This is the last gear in a robot vacuum's brush drive: it must turn the roller at 1200 rpm with 0.08 N m, and 0.2 N m in a jam, yet let the user tilt the roller off by hand. From the gear case's inner floor, a greased 12-tooth acetal pinion (module 0.7, shift +0.3, 3600 rpm) runs 16.8 mm to the side and 0.6 to 5.6 mm up, its own 33 mm wheel reaches over this gear from there, and a stop on the cover, 4 mm off this gear's axis, sits 4.8 mm up; outward, a nylon bearing hole of about 10.2 mm is 6 mm long, and the roller begins at 6.5 mm with a socket 6.3 mm square and 9.2 deep. The case leaves a radius of 14 mm, hair and dust are close by, and 50,000 gears are needed yearly.

The speeds ask for 3:1, so the gear has 36 teeth, with a shift of -0.3 to suit the pinion at 16.8 mm. Acetal moulds accurately and slides well in the nylon bearing, so gear, journal and drive are one piece.

The teeth are 4 mm wide. A jam puts 0.2 N m / 12.6 mm = 16 N on them. Near one tooth's tip, 1.46 mm above a root 1.14 mm thick, that makes 6 × 16 × 1.46 / (4 × 1.14²) = 27 MPa, under half of acetal's 60 MPa or more. But acetal cracks from sharp corners, so the roots have a radius of 0.2 mm. At this radius the corner adds about half to the stress, which makes some 40 MPa in a jam; a sharp one would add far more. The pinion's tips stay 0.18 mm above the root and clear the radius. The pinion is acetal too, and like plastics wear faster on each other, so this pair needs a life test.

The 10 mm hub is the journal, and a 13 mm collar takes the thrust. Beyond it a 6 mm square enters the roller. It stays straight for 2.5 mm, so that flat faces carry a jam, and then tapers at 15°. A longer straight square would bind as the roller tilts.

The hub is cored and the web recessed, to keep the walls even. The gate sits on a small post in that recess, away from the thrust faces.

CAD program (CadQuery, mm):

```python
"""Roller gear. Its hub runs in the gear case and ends in a square drive: a straight land carries the torque, and the tip tapers so that the roller tilts off it.
z = 0 is the teeth's face toward the roller, 0.6 mm above the gear case's inner floor; the roller lies toward -z."""

from math import acos, cos, hypot, pi, radians, sin, tan
import cadquery as cq

DRAFT = 0.6
MODULE = 0.7
ROLLER_TEETH = 36
SHIFT = 0.3
BACKLASH = 0.14
TOOTH_ROOT_R = 0.2                                       # acetal cracks from sharp corners
OUTPUT_W = 4
ROLLER_GATE_POST_R = 7.2
ROLLER_SQUARE = 6
SQUARE_LAND, SQUARE_TAPER = 2.5, 15                      # the roller's drive: its straight length, and the angle of its tip


def turned(*profile):
    """An (r, z) profile revolved about z."""
    return cq.Workplane("XZ").polyline(profile).close().revolve(360, (0, 0), (0, 1))


def gear_wheel(teeth, shift, width):
    """Involute teeth at 20 degrees with rounded roots, with a gap on +x."""
    pitch_r = MODULE * teeth / 2
    base_r, tip_r, root_r = pitch_r * cos(radians(20)), pitch_r + MODULE * (1 + shift), pitch_r - MODULE * (1.25 - shift)
    foot_r = max(base_r, root_r)
    mid_r = (foot_r + tip_r) / 2
    thick = MODULE * (pi / 2 + 2 * shift * tan(radians(20))) - BACKLASH / 2

    def involute(r):
        angle = acos(base_r / max(r, base_r))
        return tan(angle) - angle

    def spot(r, side, tooth):
        half = thick / (2 * pitch_r) + involute(pitch_r) - involute(r)
        angle = 2 * pi * (tooth + 0.5) / teeth + side * half
        return r * cos(angle), r * sin(angle)

    outline = cq.Workplane("XY").moveTo(*spot(foot_r, -1, 0))
    for k in range(teeth):
        outline = (
            outline
            .threePointArc(spot(mid_r, -1, k), spot(tip_r, -1, k))
            .lineTo(*spot(tip_r, 1, k))
            .threePointArc(spot(mid_r, 1, k), spot(foot_r, 1, k))
            .lineTo(*spot(root_r, 1, k))
            .lineTo(*spot(root_r, -1, k + 1))
            .lineTo(*spot(foot_r, -1, k + 1))
        )
    return (
        outline.close().extrude(width)
        .edges("|Z")
        .filter(lambda e: hypot(e.Center().x, e.Center().y) < root_r + 0.01)
        .fillet(TOOTH_ROOT_R)
    )


shoulder, tip = -6.8, -12.3
land_end = shoulder - SQUARE_LAND
slope = tan(radians(DRAFT))

gear = gear_wheel(ROLLER_TEETH, -SHIFT, OUTPUT_W)

# The hub, with a thrust collar against the wheel
hub = turned(
    (0, 0), (6.5, 0), (6.5, -0.4), (5 - 0.4 * slope, -0.4),
    (5 + shoulder * slope, shoulder), (0, shoulder),
)

# The square drive
square = cq.Sketch().rect(ROLLER_SQUARE, ROLLER_SQUARE).vertices().fillet(1)
land = cq.Workplane("XY", origin=(0, 0, land_end)).placeSketch(square).extrude(SQUARE_LAND)
taper = (
    cq.Workplane("XY", origin=(0, 0, land_end)).workplane(invert=True)
    .placeSketch(square).extrude(land_end - tip, taper=SQUARE_TAPER)
)

# The ring that is cored out of the wheel's face, between its hub and its rim
rim_r = MODULE * ROLLER_TEETH / 2 - 3
web_relief = turned((5, OUTPUT_W), (rim_r, OUTPUT_W), (rim_r - 0.3, 2.2), (5.3, 2.2))

# The stepped core of the hub
bore = turned(
    (0, OUTPUT_W), (2.8, OUTPUT_W), (2.8 - (OUTPUT_W + 5) * slope, -5),
    (1.2, -5), (1.2 - 5.5 * slope, -10.5), (0, -10.5),
)

gate_post = (
    cq.Workplane("XY", origin=(0, 0, 2.2))
    .center(ROLLER_GATE_POST_R, 0).circle(1.1).extrude(OUTPUT_W - 2.2)
)

result = gear.union(hub).union(land).union(taper).cut(web_relief).cut(bore).union(gate_post)
```
